A leak detector's test gas enters our vacuum pump from the side, through a KF25 connection. We need the piece that carries that flange.

Zero is the flat seat on the aluminium housing, outward positive. The seat has a 24 mm opening with an O-ring recess 29.6 mm across and 1.5 mm deep for a 25 x 2 mm ring. Four M3 holes, 8 mm deep, lie on a 33 mm square. A joint below and a screw shelf above leave 42 mm of height for anything on the seat.

The outer end follows ISO 2861: rim 40 mm, 15 degree clamping face, centring recess 26.2 mm. A standard clamp must close round it, and the end may reach 45 mm out. Keep a clear bore of at least 16 mm. Air presses from outside at 1 bar; inside is clean vacuum. 600 a year.

Clamps are opened and closed often on a test gas line, so I make the flange in stainless 304, which keeps its sealing face better than aluminium. It is turned from 55 mm round bar, and four flats are milled on the foot, 41 mm across, to fit the 42 mm height; square bar isn't stocked in that size.

The 3 mm foot plate covers the O-ring recess, and its corners are turned to 54 mm. A spigot 23.86 mm across and 4 mm long centres it in the opening.

Four M3 screws on the 33 mm square sit 23.3 mm from the axis. Their 5.5 mm heads just clear the 40 mm rim, by 0.6 mm, so a key reaches them straight from outside.

The flange face is 17 mm out. The 28 mm neck leaves room for the clamp, and the screw heads end 8 mm behind the rim's back edge. An 18 mm bore runs right through, with 5 mm of wall at the neck.

CAD program (build123d, mm):

```python
"""Interstage port."""

from math import cos, radians, sin, sqrt, tan
from build123d import *

BASE_R = 76
STACK_PLAY = 0.07
METRIC = {3: (0.5, 3.4, 5.5, 2.5), 4: (0.7, 4.5, 7, 3), 5: (0.8, 5.5, 8.5, 4), 6: (1, 6.6, 10, 5)}
CORD = 2
KF_RIM, KF_TAPER, KF_RECESS = 3, 15, 2.5
INTERSTAGE = dict(z=69, seat=72, face=89, bore=24, cord=CORD, plate=3, square=41, holes=33, rim=20, recess=13.1, neck=14)
SPIGOT_L = 4
PLATE_R = 27
INTERSTAGE_BORE = 18


def circle_of(radius, count=4, start=0):
    angles = [radians(start + 360 * i / count) for i in range(count)]
    return [(radius * cos(a), radius * sin(a)) for a in angles]


SPIGOT = [(INTERSTAGE["bore"] / 2 - STACK_PLAY, z) for z in (-SPIGOT_L, 0)]


def kf_flange(port):
    """Neck, clamp face, rim and centring recess; z is 0 on the seat."""
    face, taper = port["face"] - port["seat"], (port["rim"] - port["neck"]) * tan(radians(KF_TAPER))
    return [(port["neck"], port["plate"]), (port["neck"], face - KF_RIM - taper), (port["rim"], face - KF_RIM), (port["rim"], face),
            (port["recess"], face), (port["recess"], face - KF_RECESS), (0, face - KF_RECESS)]


def flange_screws(port):
    return circle_of(port["holes"] / sqrt(2), start=45)


def turned(profile):
    with BuildPart() as part:
        with BuildSketch(Plane.XZ):
            Polygon(*dict.fromkeys(profile), align=None)
        revolve(axis=Axis.Z)
    return part.part


with BuildPart() as port:
    add(turned([(0, -SPIGOT_L)] + SPIGOT + [(PLATE_R, 0), (PLATE_R, INTERSTAGE["plate"])] + kf_flange(INTERSTAGE)))
    Box(INTERSTAGE["square"], INTERSTAGE["square"], BASE_R, mode=Mode.INTERSECT)
    Hole(INTERSTAGE_BORE / 2)
    with Locations(flange_screws(INTERSTAGE)):
        Hole(METRIC[3][1] / 2)

result = port.part
```
